A green signal lamp sits on the front wall of a robot's electronics box. We want a replaceable plain surround behind it, in its own shade of grey, so that the lamp stands out from the black box.

Take the lamp's axis as datum, seen from the front, x to the right and z up. The lamp's body is 36 mm across and sits directly on the wall. The wall has M4 threads at x = -18 and 36 for z = 78 and 35, and at x = -18, 0, 18 and 36 for z = -52. The wall ends at x = -30, z = -73 and z = 96; a cable gland begins at x = 64. The lower left corner of the wall is rounded to 9 mm.

It carries no load but meets hose spray. One goes on each robot: 60 a year.

With no load to carry, the panel only has to stay flat and resist water. I use 2 mm aluminium 5052, laser-cut and powder coated in its own grey; it needs no bend and no tool.

It measures 70 × 150 mm. That covers all eight threads and stays 4 mm inside the wall's left edge, 8 below its top and 20 short of the gland. Corners of 5 mm radius leave no sharp point.

The lamp passes through a 38 mm hole with 1 mm of room all round. So the lamp keeps its seat and seal on the box's wall, and the panel can be changed without loosening it. The screws have 4.5 mm clearance holes.

The model, in CadQuery:

```python
"""Lamp panel, drawn flat in the robot's coordinates: the lamp's axis stands at x = -425, y = 678, and the brief's z runs along y. Its back lies on z = 0."""

import cadquery as cq


def pair_of(x, y=0):
    return [(-x, y), (x, y)]


CLEAR = {3: 3.4, 4: 4.5, 5: 5.5, 6: 6.6, 8: 9, 10: 11, 12: 13.5, 16: 18}
GREEN_LAMP = (-425, 678)
PLATE_AT, PLATE_W, PLATE_H, PLATE_T = (-416, 691), 70, 150, 2  # the lamp panel on the side box
PLATE_SCREWS = [(PLATE_AT[0] + x, PLATE_AT[1] + z) for x, z in pair_of(27, 65) + pair_of(27, 22) + pair_of(27, -65) + pair_of(9, -65)]


def make_lamp_panel():
    return (
        cq.Workplane("XY")
        .pushPoints([PLATE_AT])
        .rect(PLATE_W, PLATE_H)
        .extrude(PLATE_T)
        .edges("|Z")
        .fillet(5)
        .faces(">Z")
        .workplane(origin=(0, 0, PLATE_T))
        .pushPoints([GREEN_LAMP])
        .hole(38)
        .pushPoints(PLATE_SCREWS)
        .hole(CLEAR[4])
    )


result = make_lamp_panel()
```
